- Rear half of a hollow shaft that takes a robot's wrist drive through the forearm: 1.4 N m peak, 3,000 rpm.
- Datum: its rear end, z forward. It ends at z 332, where the front half begins.
- Ball bearing 20 x 32 x 7 at z 2 to 9, then a belt pulley, bore 20, at z 9 to 31, which must not creep forward.
- Front: a clamp coupling, bore 22, from z 307, reaching over both halves.
- Pulley and coupling have 6 mm keyways for low keys, 4 high and 10 long, which sit 2.5 deep in the shaft.
- Inside runs a 10 mm shaft at up to 6,000 rpm, on a needle bearing 10 x 14 x 14 flush with the rear end.
- Outside, it passes through a 29 mm bore that turns at another speed.
- Dry, closed in. Yearly need: 300.

The part is a long tube with fits only at its ends, so I start from drawn precision tube, 25 x 12 mm in C45, and leave the middle as drawn. That clears the outer bore by 2 mm and the inner shaft by 1 mm all round.

The rear end is turned and bored in one chucking, which keeps the needle bearing's 14 mm seat true to the 20 mm journal outside it. The journal runs to z 31, where the step up to 25 mm stops the pulley. The front end is turned to 22 mm over the last 25.5 mm for the coupling.

The key seats decide the wall. On the 20 mm journal a 2.5 mm seat leaves 10 - 2.5 - 6 = 1.5 mm over the bore. An ordinary 6 mm key, 3.5 deep, would leave 0.5 mm. The rear seat is also kept forward of the needle bearing's larger bore. Torque is small, so 1.5 mm is enough.

CAD program (build123d, mm):

```python
"""Rear drive tube. Its rear end, the brief's z 0, lies at z = -42 here, and z points forward."""

from typing import NamedTuple
from build123d import *

LEAD = 0.5  # chamfer where no other is given; this tube's are all 0.3
KEY_W = 3
KEY_L = 8
KEY_SEAT = 1.8
TUBE_KEY_W = 6
TUBE_KEY_L = 10
TUBE_KEY_SEAT = 2.5
PULLEY_FACE, PULLEY_RIM = 11, 1
B6804 = (20, 32, 7)
NEEDLE = (10, 14, 14)  # HK1014-2RS
J5_BELT_X = -17.5
DRIVE_TUBE = 25
DRIVE_TUBE_BORE = 12
TUBE_SPLIT_X = 290
MUFF_BORE = 22
MUFF_L = 50
DRIVE_TUBE_X = -42


def section(profile, plane=Plane.XZ):
    """Half the section of a round piece from (diameter, z); a third number is the radius of the arc that leads there."""
    with BuildSketch(plane) as sketch:
        with BuildLine():
            for a, b in zip(profile, [*profile[1:], profile[0]]):
                ends = (a[0] / 2, a[1]), (b[0] / 2, b[1])
                RadiusArc(*ends, b[2]) if len(b) > 2 else Line(*ends)
        make_face()
    return sketch.sketch


class Round(NamedTuple):
    """A turned shape: outside and bore, each as (diameter, z) with z rising."""
    outside: list
    bore: list = []

    def revolve(self):
        inner = self.bore or [(0, self.outside[0][1]), (0, self.outside[-1][1])]
        revolve(section([*self.outside, *inner[::-1]]), Axis.Z)


def steps(*lands, inside=False, edge=LEAD):
    """A stepped outside or bore from z, diameter, z, diameter, ... z, with a chamfer on each edge that stands out."""
    zs, ds, way, points = lands[::2], lands[1::2], (-1 if inside else 1), []
    for k, d in enumerate(ds):
        before, after = [way * (d - ds[j]) if 0 <= j < len(ds) else 99 for j in (k - 1, k + 1)]
        points += [(d - 2 * way * edge, zs[k]), (d, zs[k] + edge)] if before > 2.5 * edge else [(d, zs[k])]
        points += [(d, zs[k + 1] - edge), (d - 2 * way * edge, zs[k + 1])] if after > 2.5 * edge else [(d, zs[k + 1])]
    return points


def key_seats(*seats, width=KEY_W, length=KEY_L, depth=KEY_SEAT):
    """Seats for parallel keys on the +x side of a shaft, each (shaft diameter, middle)."""
    for d, z in seats:
        with BuildSketch(Plane.YZ.offset(d / 2 - depth)) as seat:
            with Locations((0, z)):
                SlotOverall(length, width, rotation=90)
        extrude(seat.sketch, width, mode=Mode.SUBTRACT)


J5_PULLEY_END = J5_BELT_X + PULLEY_FACE / 2 + PULLEY_RIM
MUFF_SEAT_L = MUFF_L / 2 + 0.5
MUFF_KEY = MUFF_SEAT_L - 1 - TUBE_KEY_L / 2
J5_REAR_TUBE = Round(steps(DRIVE_TUBE_X, B6804[0], J5_PULLEY_END, DRIVE_TUBE, TUBE_SPLIT_X - MUFF_SEAT_L, MUFF_BORE, TUBE_SPLIT_X, edge=0.3),
                     steps(DRIVE_TUBE_X, NEEDLE[1], DRIVE_TUBE_X + NEEDLE[2], DRIVE_TUBE_BORE, TUBE_SPLIT_X, inside=True, edge=0.3))
REAR_TUBE_KEYS = [(B6804[0], J5_BELT_X), (MUFF_BORE, TUBE_SPLIT_X - MUFF_KEY)]
TUBE_KEY_SIZE = {"width": TUBE_KEY_W, "length": TUBE_KEY_L, "depth": TUBE_KEY_SEAT}

with BuildPart() as tube:
    J5_REAR_TUBE.revolve()
    key_seats(*REAR_TUBE_KEYS, **TUBE_KEY_SIZE)

result = tube.part
```
